The front bumper of a pallet wrapper is a steel hoop that slides back on two rods when it meets someone. Each rod is tied to the hoop at both ends, and these ties are your part. Datum: the rod's axis.

- Rod: 16 across, held at each end by a screw with a washer of 30. It must be free to find its own line.
- Hoop: its inner face is 35 outward, from 29 below the axis to 21 above.
- At the rear, the tie rests against a guide block 50 wide and 60 high. It also holds in a switch plunger, 8 across and 39 above the axis.
- At the front, a spring round the rod, 21.5 across and of 1.6 wire, pushes the tie ahead. After 150 of travel the tie stops on a bar, which reaches 30 above and below the axis and 26 outward.
- The front wheels' end screws come within 31 on the inner side.

If someone steps on the bumper, a rod can load its tie with up to 1.2 kN up or down. Four per machine, 1,600 a year; one shape for all places is welcome.

One flat plate does all these jobs: it ties rod to hoop, stops on the block or the bar, backs the washer and the spring, and presses the switch. I cut it from 8 mm S235 by laser and weld its outer edge to the hoop.

- The weld edge is 46 high and starts 4 above the hoop's lower edge. With 1.2 kN on a 35 lever it sees 42,000/(8 × 46²/6) = 15 N/mm².
- The hole is 16.5. The rod floats by 0.25 to each side, so weld distortion doesn't bind its bushes.
- The plate reaches 18 inward, 3 past the washer and clear of the wheel.
- It rises 48 above the axis, 5 past the plunger's edge. The front pair doesn't need this, but a single shape avoids mix-ups.

It is powder coated with the hoop, with plugs in the four holes: 0.08 of powder on their walls would leave the rods a float of only 0.17.

The part in OpenSCAD (millimetres):

```openscad
/* Rod lug, as it stands on the right. x is outward from the bumper's middle, z up from the floor, and y = 0 halfway through the plate; the rod's axis is at x = 160, z = 70. */

$fn = 96;
eps = 0.01;

BUMPER_IN = 195;
HOOP_Z = [41, 91];
BAR_Z = 70;
BAR_TUBE = [60, 30, 4, 8];
ROD_X = 160;
ROD_D = 16;
ROD_LUG_T = 8;
BLOCK = [50, BAR_TUBE[0]];
SWITCH = [30, 60, 18];

SWITCH_Z = BAR_Z + BLOCK[1] / 2;

inner = ROD_X - 18;
low = HOOP_Z[0] + 4;
top = SWITCH_Z + SWITCH[2];
shoulder = ROD_X + 15;  // where the top meets the slope
corner_r = 8;

// The plate's outline, with x and z as its axes.
module outline() {
    slope = atan2(top - HOOP_Z[1], BUMPER_IN - shoulder);
    hull() {
        for (p = [
            [inner + corner_r, low + corner_r],
            [inner + corner_r, top - corner_r],
            [shoulder - corner_r * tan(slope / 2), top - corner_r]
        ])
            translate(p) circle(r = corner_r);
        polygon([
            [inner + corner_r, low],
            [BUMPER_IN, low],
            [BUMPER_IN, HOOP_Z[1]]
        ]);
    }
}

module lug() {
    rotate([90, 0, 0])
        difference() {
            linear_extrude(ROD_LUG_T, center = true) outline();
            // the rods float in the lugs, and so don't bind
            translate([ROD_X, BAR_Z, 0])
                cylinder(d = ROD_D + 0.5, h = ROD_LUG_T + 2 * eps, center = true);
        }
}

lug();
```
